Design the upper disc of a centrifugal fan wheel. It guides air from the inlet to the rim and ties the blades together at the top. Datum: underside of the wheel's lower disc, on the axis.

- Inlet: a fixed ring, 115 mm outside diameter, comes down to 56.5. The disc must surround it with 1 to 2 mm of radial gap and overlap it by 1 mm; this is the only seal.
- Rim: radius 77.5, your inner face at 35. The lower disc is 0.6 thick, so the outlet is 34.4 high. The air should not slow down on its way there.
- Blades: eleven, equally spaced, cut to follow your inner face up to 55.5, where their tips bear on the throat. Each sends two tabs, 3.5 × 0.6, up through the disc to be folded over. For the first blade they are at (71.9, −10.9), lying at 58.3° to x, and (59.7, −25.0), at 40.3°.

Up to 3,600 rpm, oil mist, regular washing. 20,000 a year.

The throat is 118 inside, which leaves 1.5 round the fixed ring, and its edge stands at 57.5 for the 1 mm overlap.

From rim to throat the disc is a cone of 34°. The passage is then 2π × 77.5 × 34.4 = 16,800 mm² at the rim and 2π × 59 × 46.9 = 17,400 where the cone's line meets the throat, so the air keeps its outward speed under the disc. It does slow before that, as it turns in from the inlet, for the fixed ring passes at most π × 57.5² = 10,400 mm². Ring and outlet are given, so no shape of this disc can prevent it. The outlet itself must come down from 34.4 to at most 10,400 / (2π × 77.5) = 21 mm, with a flatter cone and lower blades to match. A bend of radius 10 on the air side leads from throat to cone. It turns the air gently and lets the sheet flow in the press.

Stainless 304, 0.6 thick, resists oil and washing. Its own spin loads the rim with only ρv² = 7,900 × 29.2² = 7 MPa, which leaves the thin sheet strength to spare for the blades.

It is blanked as a ring, and the hole is flanged up into the throat. The 22 slots, 4.2 × 0.9, are pierced afterwards so that they stay in place. Electropolishing takes off the burrs.

The model, in FreeCAD:

```python
"""Shroud."""

from math import acos, cos, degrees, radians, sin, tan

import FreeCAD as App
import Part
from FreeCAD import Vector

WHEEL_R, WHEEL_H, SHEET = 77.5, 57.5, 0.6
THROAT_R = 59  # takes the machine's inlet ring, which dips in by 1 and so stays 1 over the blade tips
OUTLET_H, SHROUD_SLOPE, SHROUD_BEND = 35, 34, 10
BLADES = 11
BLADE_R = 60
OUTLET_ANGLE = 20
SHROUD_TABS = (73, 65)
TAB_SLOT_L = 4.2
TAB_SLOT_W = 0.9


def move(x):
    return App.Placement(Vector(x, 0, 0), App.Rotation())


def turn(angle):
    return App.Placement(Vector(0, 0, 0), App.Rotation(Vector(0, 0, 1), angle))


BLADE_AXIS = move(WHEEL_R) * turn(-OUTLET_ANGLE) * move(-BLADE_R)


def lean(height, draft):
    return height * tan(radians(draft))


def section(*corners):
    """A half section to revolve, from corners (r, z) or (r, z, fillet radius)."""
    points = [Vector(c[0], 0, c[1]) for c in corners]
    edges = []
    start = points[-1]  # the last corner is sharp
    for i, corner in enumerate(corners):
        p = points[i]
        if len(corner) == 2:
            edges.append(Part.LineSegment(start, p).toShape())
            start = p
            continue
        radius = corner[2]
        back = (points[i - 1] - p).normalize()
        ahead = (points[i + 1] - p).normalize()
        half = back.getAngle(ahead) / 2
        first = p + back * (radius / tan(half))
        middle = p + (back + ahead).normalize() * (radius / sin(half) - radius)
        last = p + ahead * (radius / tan(half))
        edges.append(Part.LineSegment(start, first).toShape())
        edges.append(Part.Arc(first, middle, last).toShape())
        start = last
    return Part.Face(Part.Wire(edges))


def shroud_line(out):
    """Rim, bend and mouth of the shroud, this far out from its inner face."""
    rim = OUTLET_H + out / cos(radians(SHROUD_SLOPE))
    r = THROAT_R + out
    return [(WHEEL_R, rim), (r, rim + lean(WHEEL_R - r, SHROUD_SLOPE), SHROUD_BEND - out), (r, WHEEL_H)]


def along_blade(r):
    """The length of blade from its trailing edge to the wheel's radius r."""
    c = BLADE_AXIS.Base.Length
    start, end = (acos((x**2 - c**2 - BLADE_R**2) / (2 * c * BLADE_R)) for x in (WHEEL_R, r))
    return BLADE_R * (end - start)


def tab_places(circles):
    return [BLADE_AXIS * turn(-degrees(along_blade(r) / BLADE_R)) * move(BLADE_R - SHEET / 2) for r in circles]


def slot_places(circles):
    return [turn(360 * k / BLADES) * tab for k in range(BLADES) for tab in tab_places(circles)]


def tab_slot():
    """A slot along y, as tall as the wheel."""
    x = TAB_SLOT_W / 2
    y = TAB_SLOT_L / 2 - x
    outline = Part.Wire([
        Part.LineSegment(Vector(x, -y, 0), Vector(x, y, 0)).toShape(),
        Part.Arc(Vector(x, y, 0), Vector(0, TAB_SLOT_L / 2, 0), Vector(-x, y, 0)).toShape(),
        Part.LineSegment(Vector(-x, y, 0), Vector(-x, -y, 0)).toShape(),
        Part.Arc(Vector(-x, -y, 0), Vector(0, -TAB_SLOT_L / 2, 0), Vector(x, -y, 0)).toShape(),
    ])
    return Part.Face(outline).extrude(Vector(0, 0, WHEEL_H))


profile = section(*shroud_line(0), *shroud_line(SHEET)[::-1])
shroud = profile.revolve(Vector(0, 0, 0), Vector(0, 0, 1), 360)
slot = tab_slot()
shroud = shroud.cut([slot.transformed(place.toMatrix()) for place in slot_places(SHROUD_TABS)])

result = shroud
Part.show(result)
```
